Rotor shaft of a robot axis motor. Positions in mm from the mounting face, plus toward the pinion.
- Pinion, pressed into the end at +62: shank 11.03 × 16, then 9.08 × 22, the last 8 knurled.
- Oil seal: 18 mm, lip at +57.
- Bearing 6004 (bore 20): +36 to +48, located both ways against 490 N.
- Brake hub: bore 24, −3.8 to +11.2, key 5 × 5 × 12; fitted from the front after the pinion.
- Rotor sleeve: bore 25, −67 to −17, key 5 × 5 × 45, with a 5 mm balance ring (bore 24.97) at each end.
- Bearing 6202 (bore 15): −107 to −96.
- Resolver rotor: bore 12.7, −139.5 to −115.5, held by an M5 screw, which clamps it over an 8.5 mm spacer against the 6202's inner ring.
- Loads: 9 N m; 1,500 N across the pinion at +71.5.
- 1,200 a year.

Everything slides on from one end or the other, so the diameters fall away both ways from a 28 mm collar between hub and rotor. I turn it from 42CrMo4, harden the seal track and grind the seats, with reliefs at the shoulders.

The pinion's bore steps from 11 to 10 to 9 mm. Only shank and knurl grip; the stem between them runs free under most of the front bearing. The knurl bites at +24 to +32 and may swell the shaft there, so that stretch is eased to 23.8 mm and the hub still passes.

Circlip grooves hold the front bearing and the hub. Bending peaks at the front bearing: 1,500 N × 29.5 mm over 678 mm³ is 65 MPa, low enough for the grooves nearby.

The two keyways lie on opposite sides, which helps the balance. The tail has an M5 thread for the resolver's screw, and both ends have 60° centres for grinding.

CAD program (CadQuery, mm):

```python
"""Shaft."""

import math
import cadquery as cq

LEAD_IN = 0.5
PITCH = {3: 0.5, 4: 0.7, 5: 0.8}
JOINT_Z = -79
SEAL = (18, 30, 7)
FRONT_BEARING, FRONT_BEARING_Z = (20, 42, 12, 27), 36  # 6004, sealed, clearance C3, locked
REAR_BEARING, REAR_BEARING_Z = (15, 35, 11, 21.4), -107  # 6202, sealed, floating
BEARING_GRIP, SLIDE_FIT = 0.01, 0.02  # k5 for the bearings; mean play of brake hub and resolver rotor on the shaft
COVER_L = 36
SEAT_H = 1.5
SEAT_RECESS = 1
COVER_END_Z = JOINT_Z - COVER_L
LAMINATION_T, LAMINATIONS = 0.5, 100
STACK_L = LAMINATION_T * LAMINATIONS  # length of the stator's iron, and of the rotor sleeve
STACK_Z = -67
SLEEVE_BORE, SLEEVE_GRIP = 25, 0.03
BALANCE_T = 5
SLEEVE_SEAT_Z, COLLAR_Z = STACK_Z - BALANCE_T, STACK_Z + STACK_L + BALANCE_T
KEY_W = 5
KEY_SUNK = 3
SLEEVE_KEY_L = 45
HUB_KEY_L = 12
HUB_KEY_ANGLE = 180  # opposite the sleeve's key, for balance
PINION_Z = 62
SHANK_D = 11
SHANK_L = 16
SHANK_ROOM = 1.5
SHANK_MOUTH = 13
KNURL_D = 9
KNURL_L = 8
STEM_L, STEM_BORE = 14, 10  # a plain stem, free in its bore, carries the knurl past the front bearing's seat
PINION_SUNK = SHANK_L + STEM_L + KNURL_L
BRAKE_L = 21
BRAKE_GAP = 0.2
ARMATURE_T = 4.7
DISC_T = 2
LINING_T = 1.5
HUB_BORE = 24
HUB_L = 15
HUB_LAND = 0.6
HUB_CONE_L = 2
POLE_Z = FRONT_BEARING_Z - BRAKE_L
ARMATURE_Z = POLE_Z - BRAKE_GAP - ARMATURE_T
DISC_Z = ARMATURE_Z - LINING_T - DISC_T
HUB_Z = DISC_Z + DISC_T + HUB_LAND + HUB_CONE_L - HUB_L
RESOLVER_BORE = 12.7
RESOLVER_ROTOR_L = 24
RESOLVER_Z = COVER_END_Z - SEAT_H + SEAT_RECESS
SHAFT_END_D, SHAFT_END_L, SHAFT_RAMP = 15, 1, 2.6
SHAFT_COLLAR_D, SHAFT_REAR_D, CENTRE_D = 28, 19, 6.5
CLIP_GROOVE_W = 1.3
CLIP_LAND = 1.7
CLIP_GROOVES = {20: 19, 24: 22.9}
RELIEF_W, RELIEF = 2, 0.25  # grinding reliefs
HUB_WAY_D = 23.8  # eased ahead of the hub's seat, so that the hub passes over the pinion's knurl
TAIL_Z = RESOLVER_Z - RESOLVER_ROTOR_L + 0.5
TAIL_THREAD = 13


def tan(angle):
    return math.tan(math.radians(angle))


def turned(corners):
    """A round piece about the z axis. Corners are (diameter, z)."""
    return cq.Workplane("XZ").polyline([(d / 2, z) for d, z in corners]).close().revolve(360, (0, 0, 0), (0, 1, 0))


def drilled_hole(d, depth, way=-1):
    """The room of a blind hole from z = 0, with the drill's 118 degree point."""
    return turned([(0, 0), (d, 0), (d, way * depth), (0, way * (depth + d / 2 / tan(59)))])


def drill_depth(size, thread):
    return thread + 3 * PITCH[size]


def tapped_hole(size, thread, way=-1):
    """The room of a blind tapped hole: the thread at its major diameter, and the core hole under it."""
    core, depth = size - PITCH[size], drill_depth(size, thread)
    return turned([(0, 0), (size, 0), (size, way * thread), (core, way * thread), (core, way * depth), (0, way * (depth + core / 2 / tan(59)))])


def relief(seat, size, shoulder, way):
    """Corners of the grinding relief between a seat and its shoulder; way is the side on which the seat lies."""
    root, start = size - 2 * RELIEF, shoulder + way * RELIEF_W
    return [(seat, start), (root, start), (root, shoulder)]


def shaft_front():
    """Corners of the shaft from its front end to the collar: seal track, front bearing, brake hub."""
    bore, _, width, _ = FRONT_BEARING
    seat, hub = bore + BEARING_GRIP, HUB_BORE - SLIDE_FIT
    clip, hub_clip = FRONT_BEARING_Z + width, HUB_Z + HUB_L
    step, hub_step = (z + CLIP_GROOVE_W + CLIP_LAND for z in (clip, hub_clip))
    groove = lambda d, size, z: [(d, z + CLIP_GROOVE_W), (CLIP_GROOVES[size], z + CLIP_GROOVE_W), (CLIP_GROOVES[size], z), (d, z)]
    return [(SHAFT_END_D - 0.6, PINION_Z), (SHAFT_END_D, PINION_Z - 0.3), (SHAFT_END_D, PINION_Z - SHAFT_END_L), (SEAL[0], PINION_Z - SHAFT_END_L - SHAFT_RAMP),
            (SEAL[0], step + 1), (seat, step), *groove(seat, bore, clip), *relief(seat, bore, FRONT_BEARING_Z, 1),
            (HUB_WAY_D - 0.6, FRONT_BEARING_Z), (HUB_WAY_D, FRONT_BEARING_Z - 0.3), (HUB_WAY_D, hub_step + LEAD_IN), (hub, hub_step),
            *groove(hub, HUB_BORE, hub_clip), *relief(hub, HUB_BORE, HUB_Z, 1), (SHAFT_COLLAR_D, HUB_Z)]


def shaft_rear():
    """Corners of the shaft from its tail to the collar: resolver, rear bearing, sleeve and balance rings."""
    bore, _, width, _ = REAR_BEARING
    tail, seat, sleeve, shoulder = RESOLVER_BORE - SLIDE_FIT, bore + BEARING_GRIP, SLEEVE_BORE + SLEEVE_GRIP, REAR_BEARING_Z + width
    start = REAR_BEARING_Z + 0.5
    return [(tail - 1, TAIL_Z), (tail, TAIL_Z + LEAD_IN), *relief(tail, RESOLVER_BORE, start, -1), (bore - 1, start), (seat, start + LEAD_IN),
            *relief(seat, bore, shoulder, -1), (SHAFT_REAR_D, shoulder),
            (SHAFT_REAR_D, SLEEVE_SEAT_Z - 1.5), (sleeve - 1, SLEEVE_SEAT_Z - 1.5), (sleeve, SLEEVE_SEAT_Z), *relief(sleeve, SLEEVE_BORE, COLLAR_Z, -1), (SHAFT_COLLAR_D, COLLAR_Z)]


KEY_SEATS = [(HUB_BORE, HUB_Z + HUB_L / 2, HUB_KEY_L, HUB_KEY_ANGLE), (SLEEVE_BORE, STACK_Z + STACK_L / 2, SLEEVE_KEY_L, 0)]  # shaft size, middle, length, side


def key_room(d, middle, length, angle):
    """The room of a round-ended key along z, sunk into the shaft."""
    return (
        cq.Workplane("YZ", origin=(d / 2 - KEY_SUNK, 0, middle))
        .slot2D(length, KEY_W, 90)
        .extrude(KEY_W)
        .rotate((0, 0, 0), (0, 0, 1), angle)
    )


def make_shaft():
    shaft = turned([(0, PINION_Z), *shaft_front(), *shaft_rear()[::-1], (0, TAIL_Z)])
    for d, depth in ((SHANK_D, SHANK_L + LEAD_IN), (STEM_BORE, SHANK_L + STEM_L + LEAD_IN), (KNURL_D, PINION_SUNK + SHANK_ROOM)):
        shaft = shaft.cut(drilled_hole(d, depth).translate((0, 0, PINION_Z)))
    shaft = shaft.cut(tapped_hole(5, TAIL_THREAD, 1).translate((0, 0, TAIL_Z)))
    for d, z, way in ((SHANK_MOUTH, PINION_Z, -1), (CENTRE_D, TAIL_Z, 1)):  # 60 degree centres
        shaft = shaft.cut(turned([(0, z), (d, z), (0, z + way * d / 2 / tan(30))]))
    for seat in KEY_SEATS:
        shaft = shaft.cut(key_room(*seat))
    return shaft


result = make_shaft()
```
